If a pump's shaft seal weeps, water creeps along the 18 mm shaft toward the motor's bearing. This part turns with the shaft at 2,800 rpm and must throw the drips off first. It works between two fixed walls 4.5 mm apart: the pump's back plate, with a 22 mm hole, and the bracket, with a 25.4 mm hole. It goes on from the shaft's free end, meets water up to 80 °C, and is needed 20,000 times a year.

A flat rubber ring does the whole job and needs no fastening. NBR stands the warm water, and the ring is cut from 2 mm sheet with a steel-rule die, which is cheap for a plain outline.

The bore is 17.5 mm, so the ring stretches by 0.5 on the shaft and grips it. The outside is 32 mm, which covers the plate's hole by 5 mm all round and the bracket's by 3.3. Drips therefore have no straight way through.

At the rim the speed is π × 0.032 × 2,800 / 60 = 4.7 m/s, which gives about 140 times gravity, so water leaves it readily. The 2 mm thickness leaves 2.5 mm of the space free. The ring sits 1.5 from the plate and 1 from the bracket and touches neither.

The part in build123d (millimetres):

```python
"""Slinger."""

from build123d import *

SLINGER_D = 32
SLINGER_BORE = 17.5
SLINGER_T = 2


def turned(*corners, inset=0):
    """A solid of revolution through corners (r, z) or (r, z, radius), made smaller all round by inset."""
    with BuildPart() as body:
        with BuildSketch(Plane.XZ) as section:
            Polygon(*[c[:2] for c in corners], align=None)
            for r, z, radius in (c for c in corners if len(c) == 3):
                fillet(section.vertices().sort_by_distance((r, z))[0], radius)
            if inset:
                offset(amount=-inset, kind=Kind.INTERSECTION)
            split(bisect_by=Plane.YZ)
        revolve(axis=Axis.Z)
    return body.part


bore = SLINGER_BORE
outside = SLINGER_D
length = SLINGER_T
z = 0

result = turned((bore / 2, z), (outside / 2, z), (outside / 2, z + length), (bore / 2, z + length))
```
